This is the front frame of a video screen that patients look at and nurses wipe down. Sizes are from the centre of the glass and its front face. The glass is 354 × 265 × 2 mm with 9 mm corners and should lie flush. Behind it is a 327 × 254 mm panel. Both hang on a metal plate 20 mm back, which also screws to this frame at ±173 mm, at heights of −110, 0 and 110 mm. A 1.2 mm foam gasket seals the glass when squeezed by a third. Two cameras look out 167 mm up and 40 mm to each side, through clear openings of 31 mm on the right, seen from behind, and 44 mm on the left. Between them, 5 mm right of the centre, a microphone 184 mm up and two light sensors 160 and 149 mm up need a 3 mm hole each. Four speakers, 56 × 22 mm, sit 153 mm down, and four small microphones sit 145 mm up, starting 73 mm to the right, seen from behind, at 31 mm steps. Rear shells meet the frame 20 mm back with a lip 1.6 mm long. The whole may be 420 mm wide and 450 mm high. Quantity: 1,000 a year.

Glass bed, sound slots, bosses and a smooth outside come from one mould, in PC-ABS V0 with 3 mm walls.

- **Glass:** its bed is 2.8 mm deep and 0.3 mm larger all round. That leaves 0.8 mm for the squeezed gasket and brings the glass flush, so a cloth meets no step. The frame only surrounds the display and does not carry it.
- **Window:** 329 × 256 mm, 1 mm clear of the panel on each side. The ledge left round it supports the gasket.
- **Cameras:** an oval hood on the top edge stands 6 mm ahead of the glass and holds both openings. Three 3 mm holes between them serve the single microphone and the light sensors.
- **Sound:** eight slots, 3 mm wide, follow the curved chin in front of the speakers. Four 2 mm holes serve the microphones.
- **Bosses:** six, cored for 3.5 mm thread-forming screws driven from behind, so the front shows none.
- **Rear edge:** the wall is thinned to 1.5 mm inside, and the rear shells' lip lies in that step. It lines up the seam and hides the gap.

CAD program (CadQuery, mm):

```python
"""Bezel."""

import math
import cadquery as cq

WALL, DRAFT, SHELL_GAP = 3, 1.5, 0.2  # of the mouldings
REBATE = 1.5
HEAD_LIP = 1.6
HEAD_W, HEAD_TOP, HEAD_CHIN, HEAD_JAW, HEAD_R = 375, 157, -190, -146, 27  # from the middle of the glass
BEZEL_DEPTH = 20
GLASS_W, GLASS_H, GLASS_T, GLASS_R = 354, 265, 2, 9
HOOD_W, HOOD_H, HOOD_Y, HOOD_FRONT = 162, 80, 174, -6
LENS_X = 40
LENS_Y = 167
LCD = (327, 254, 11)
GASKET_GAP = 0.8
VOICE_SLOTS = [(-145, 280), (-154, 242), (-163, 190), (-172, 120)]  # height and length
VOICE_W = 3
LENSES = {"wide": (LENS_X, 43, 0), "zoom": (-LENS_X, 56, 4)}  # x, diameter of the lens ring ahead of the opening, which is 12 smaller, and a height that is not used here
EYELETS = [(5, LENS_Y + 17, 8), (5, LENS_Y - 7, 5), (5, LENS_Y - 18, 5)]  # microphone and two light sensors: x, y, and a diameter that is not used here, as each gets a 3 mm hole
PINHOLES, PINHOLE_D = [(73 + 31 * k, 145) for k in range(4)], 2  # of the room microphones, beside the camera hood
BEZEL_POSTS = [(x, y) for x in (-173, 173) for y in (-110, 0, 110)]


def cone(d, length, draft):
    """A round post or core pin of diameter d at its start, which widens along its way by the draft angle."""
    end = d / 2 + length * math.tan(math.radians(draft))
    return cq.Solid.makeCone(d / 2, end, length, cq.Vector(0, 0, 0), cq.Vector(0, 0, -1))


def rounded(width, height, radius):
    """A rectangle with round corners."""
    return cq.Sketch().rect(width, height).vertices().fillet(radius)


def screw_bosses(body, tips, screw, floor=2.0):
    """Bosses for thread-forming screws, from their tips at the seam to the front wall, cored to within floor of its surface."""
    spots = cq.Workplane("XY", origin=(0, 0, BEZEL_DEPTH)).pushPoints(tips)
    post = cone(2 * screw, BEZEL_DEPTH - 1.5, 0.75)
    pilot = cone(0.8 * screw + 0.1, BEZEL_DEPTH - floor, -0.3)
    posts = spots.eachpoint(lambda loc: post.moved(loc), True)
    pilots = spots.eachpoint(lambda loc: pilot.moved(loc), True)
    return body.union(posts).cut(pilots)


def head_outline(inset=0.0):
    """The head from behind: x across, y up from the middle of the glass."""
    w = HEAD_W / 2
    sides = cq.Wire.makePolygon(
        [cq.Vector(w, HEAD_JAW), cq.Vector(w, HEAD_TOP), cq.Vector(-w, HEAD_TOP), cq.Vector(-w, HEAD_JAW)]
    )
    chin = cq.Edge.makeThreePointArc(cq.Vector(-w, HEAD_JAW), cq.Vector(0, HEAD_CHIN), cq.Vector(w, HEAD_JAW))
    head = cq.Wire.assembleEdges([*sides.Edges(), chin])
    head = head.fillet2D(HEAD_R, head.Vertices())
    if inset:
        head = head.offset2D(-inset)[0]
    return cq.Sketch().face(head)


def head_body(wall=0.0):
    """The head ahead of its seam, with the camera hood; z runs back from the glass. With wall, the room in it."""
    seam = BEZEL_DEPTH + bool(wall)
    head = (
        cq.Workplane("XY", origin=(0, 0, seam))
        .placeSketch(head_outline(wall))
        .extrude(-(seam - wall), taper=DRAFT)
        .faces("<Z")
        .edges()
        .fillet(5 - wall)
    )
    hood = (
        cq.Workplane("XY", origin=(0, HOOD_Y, seam))
        .slot2D(HOOD_W - 2 * wall, HOOD_H - 2 * wall)
        .extrude(-(seam - HOOD_FRONT - wall), taper=DRAFT)
        .faces("<Z")
        .edges()
        .fillet(8 - wall)
    )
    return head.union(hood)


LEDGE_Z = GLASS_T + GASKET_GAP


def glass_recess(more=0.0):
    """The bed of the glass in the bezel; with more, the lump that it makes inside."""
    return (
        cq.Workplane("XY", origin=(0, 0, LEDGE_Z + more))
        .placeSketch(rounded(GLASS_W + 0.6 + 2 * more, GLASS_H + 0.6 + 2 * more, GLASS_R + 0.3 + more))
        .extrude(-(more + 1 if more else LEDGE_Z + 0.1), taper=-2)
    )


def seam_rebate(inset, depth):
    """The room for the lip of the rear shell, around the head with its hood."""
    head = cq.Workplane("XY", origin=(0, 0, BEZEL_DEPTH)).placeSketch(head_outline(inset)).extrude(-depth)
    hood = (
        cq.Workplane("XY", origin=(0, HOOD_Y, BEZEL_DEPTH))
        .slot2D(HOOD_W - 2 * inset, HOOD_H - 2 * inset)
        .extrude(-depth)
    )
    return head.union(hood)


bezel = head_body().cut(head_body(WALL))
bezel = bezel.cut(seam_rebate(REBATE, HEAD_LIP + SHELL_GAP))
bezel = bezel.union(glass_recess(2.4))
bezel = screw_bosses(bezel, BEZEL_POSTS, 3.5, 5)
bezel = bezel.cut(glass_recess())
bezel = bezel.cut(cq.Workplane("XY").placeSketch(rounded(LCD[0] + 2, LCD[1] + 2, 2)).extrude(8))

for y, length in VOICE_SLOTS:
    bezel = bezel.cut(
        cq.Workplane("XY")
        .pushPoints([(side * (length / 4 + 0.5), y) for side in (1, -1)])
        .slot2D(length / 2 - 1, VOICE_W)
        .extrude(WALL)
    )
bezel = bezel.cut(cq.Workplane("XY").pushPoints(PINHOLES).circle(PINHOLE_D / 2).extrude(WALL))

hood_front = cq.Workplane("XY", origin=(0, 0, HOOD_FRONT))
for x, d, _ in LENSES.values():
    bezel = bezel.cut(cq.Workplane("XY", origin=(x, LENS_Y, HOOD_FRONT)).circle((d - 12) / 2).extrude(WALL))
bezel = bezel.cut(hood_front.pushPoints([(x, y) for x, y, _ in EYELETS]).circle(3 / 2).extrude(WALL))

result = bezel
```
